A square shaft has play in the two plastic liners that turn it. Turning the upper liner against the lower takes the play out. This part turns the upper liner, then locks it to the sleeve, when new and again after wear.

Datum: the axis in the sleeve's top face, with the liner flush in it. The sleeve is 30 mm across there and has four M2.5 threads on a 12.25 mm radius, at 0° and every 90°. The liner has four plastic pegs, 3.08 mm across and 1.2 mm high, on an 11 mm radius at 45° and every 90°, and takes four M1.6 screws on an 8 mm radius at 0° and every 90°. The shaft is 12 mm square.

Fixed washers begin at a radius of 15.8 mm, and a moving part comes down to 6.8 mm above the sleeve, or 4 mm in a hard landing. Setting range: 5° each way. Stall torque: 2.85 N m. We build 1,700 a year.

Low headroom and a flat outline point to laser-cut sheet. Stainless steel, 0.91 mm thick, needs no coating and bears the screw heads. With M2.5 cap heads on it the stack is 3.4 mm high and clears even a hard landing.

The disc is 30 mm across, like the sleeve. Its four M2.5 slots are 2.7 mm wide and let the screws travel 2.14 mm along a 12.25 mm radius, which is 5° each way. Two 1.6 mm holes on a 13 mm radius take a pin spanner.

The pegs share the torque at 65 N each. Their holes are reamed to 3 mm for a press fit, because any slack there would bring the play back. The M1.6 screws pass through notches and only hold the liner flat.

Friction locks the setting. At about 1,000 N a screw, 4 × 1,000 × 0.13 × 12.25 mm gives 6.4 N m, over twice the stall torque.

CAD program (CadQuery, mm):

```python
"""Upper disc."""

import math
import cadquery as cq

CLEAR = {1.6: 1.8, 2: 2.2, 2.5: 2.7, 4: 4.5, 5: 5.5}
RING_D = 30
PEG_R = 11
PEG_HOLE_D = 3
SPANNER_R, SPANNER_ANGLE, SPANNER_HOLE_D = 13, 25, 1.6
LINER_SETTING = 5  # degrees each way
DISC_T = 0.91
DISC_SQUARE, DISC_SQUARE_R = 13, 1.5
DISC_SCREW = 2.5
DISC_SCREW_R = {"upper": 12.25, "lower": 12}
LINER_SCREW = 1.6
LINER_SCREW_R = 8

window = (
    cq.Workplane("XY")
    .rect(DISC_SQUARE, DISC_SQUARE)
    .extrude(DISC_T)
    .edges("|Z")
    .fillet(DISC_SQUARE_R)
)
notch_length = 2 * LINER_SCREW_R + CLEAR[LINER_SCREW]
for angle in (0, 90):  # notches for the liner's screws
    window = window.union(
        cq.Workplane("XY").slot2D(notch_length, CLEAR[LINER_SCREW], angle).extrude(DISC_T)
    )

slot_travel = DISC_SCREW_R["upper"] * math.radians(2 * LINER_SETTING)
disc = (
    cq.Workplane("XY")
    .circle(RING_D / 2)
    .extrude(DISC_T)
    .cut(window)
    .polarArray(DISC_SCREW_R["upper"], 0, 360, 4)
    .slot2D(slot_travel + CLEAR[DISC_SCREW], CLEAR[DISC_SCREW], 90)
    .cutBlind(DISC_T)
    .polarArray(SPANNER_R, SPANNER_ANGLE, 360, 2)
    .circle(SPANNER_HOLE_D / 2)
    .cutBlind(DISC_T)
    .polarArray(PEG_R, 45, 360, 4)
    .circle(PEG_HOLE_D / 2)
    .cutBlind(DISC_T)
)

result = disc
```
